When a pneumatic clamp closes without work in it, its moving yoke has to be halted at an exact height. This part does that.

- It stands on an aluminium base with a 20 mm seat, 5 mm deep with a 0.5 mm chamfer at its mouth, and an M10 thread through the middle.
- A shim ring, 20 x 28 x 1 mm, lies between part and base and is exchanged to set the height.
- The yoke's flat steel underside must come to rest 16 mm above the base.
- Push: 3.9 kN, with a knock at up to two strokes a minute. The M10 cap screw's head is 16 mm wide and 10 mm high, and the yoke must not touch it.
- There is free room for 60 mm across.
- One per clamp, 300 a year.

Shim and part together must be 16 mm high, so the part rises 15 mm above its shoulder. It is round, which makes it a turned piece. I use C45 and harden it, because the yoke knocks on it and wear would shift the closed position.

At 40 mm across, the ring outside the screw's counterbore has about 890 mm², so the yoke's push of 3,927 N gives less than 5 MPa. The shim passes the push to the softer aluminium on about 270 mm² outside the seat's chamfer, which is 15 MPa.

The counterbore is 10.5 mm deep and keeps the 10 mm screw head half a millimetre below the face. A pilot of 19.95 mm, 5 mm long, passes through the shim and enters the seat by 4 mm, so a different shim doesn't lose the centring. Blackening protects it from rust indoors as long as it is kept oiled.

CAD program (build123d, mm):

```python
"""Closing stop. z = 0 is its shoulder, which lies on the shim, 1 mm above the base."""

from build123d import *

CLEAR = {5: 5.5, 6: 6.6, 8: 9, 10: 11, 12: 13}  # ISO 273 clearance holes
lead = 0.5  # chamfer on the pilot's end
stop_d = 40
stop_h = 15
stop_pilot = (20, 5)
stop_sink = (17.5, 10.5)
slip = 0.05


def turned(profile):
    """Revolves a half section, given as (radius, height), about Z."""
    with BuildSketch(Plane.XZ) as half:
        Polygon(*profile, align=None)
    revolve(half.sketch, Axis.Z)


def sunk(spots, d, sink, on):
    """Counterbored clearance holes for screws of size d."""
    with Locations(on), Locations(*spots):
        CounterBoreHole(CLEAR[d] / 2, sink[0] / 2, sink[1])


r, p = stop_d / 2, (stop_pilot[0] - slip) / 2
with BuildPart() as stop:
    turned([(0, -stop_pilot[1]), (p - lead, -stop_pilot[1]), (p, lead - stop_pilot[1]), (p, 0), (r, 0), (r, stop_h - 1), (r - 1, stop_h), (0, stop_h)])
    sunk([(0, 0)], 10, stop_sink, Plane.XY.offset(stop_h))

result = stop.part
```
